Hinge pin for the cam handle of a drive tray. All heights are in mm from the pin's top end, downward along its axis.

The handle is a zinc casting with two lugs, bored 2.9 and countersunk to 4.0 at their outer faces. At the pin, the upper lug runs from 0.3 above the top end to 2.15 below it, the lower one from 23.05 to 25.5. Between them the plastic bezel is bored 3.0, with solid ears from 2.5 to 5.6 and from 19.6 to 22.7. A torsion spring with a 3.3 bore sits loosely between the ears, where two ribs of the bezel cradle it from behind, in line with the bores, with 0.2 play.

The pin goes in from above, by hand press, through all of these in turn, and must then stay put for good. The handle swings by 55 degrees. If someone pulls hard on a jammed tray, the handle and the bezel load the pin sideways with 360 N, shared by both ends. Nothing may stand out beyond the lugs. Yearly need: 300,000.

At this volume a plain pin is cold headed from steel C10C, then zinc plated.

The shank is 2.8 thick, which turns freely in the bezel's 3.0 bore and passes the spring with 0.25 mm to spare all round. Each end carries 180 N. That is 29 MPa in shear. Between the middles of lug and ear the lever is about 3.13 mm, so bending reaches 261 MPa at most, against a yield of about 350 for drawn wire of this steel.

The top 2.2 mm has a straight knurl, 2.98 across. Pressed into the upper lug's 2.9 bore, which grips it over 1.9 mm below the countersink, it holds the pin without a head or a clip, and the pin turns with the handle.

The lower end tapers to 2.0 over 0.8 mm, so that it finds the spring and the lower bores by itself. At 25.4 long, the pin ends 0.1 inside the lower lug.

The model, in FreeCAD:

```python
"""Pivot pin."""

import FreeCAD as App
import Part
from FreeCAD import Vector

PIN_D = 2.8
PIN_DIMPLE = 0.3
PIN_L, PIN_POINT, KNURL_D, KNURL_L = 25.4, 0.8, 2.98, 2.2  # the knurl is pressed into the upper lug

PIN = [(0, -PIN_DIMPLE), (PIN_DIMPLE, 0), (KNURL_D / 2 - 0.2, 0), (KNURL_D / 2, -0.2), (KNURL_D / 2, -KNURL_L), (PIN_D / 2, -KNURL_L - 0.3),
       (PIN_D / 2, PIN_POINT - PIN_L), ((PIN_D - PIN_POINT) / 2, -PIN_L), (0, -PIN_L)]

profile = Part.Face(Part.makePolygon([Vector(x, 0, z) for x, z in PIN + PIN[:1]]))
result = profile.revolve(Vector(0, 0, 0), Vector(0, 0, 1), 360)
Part.show(result)
```
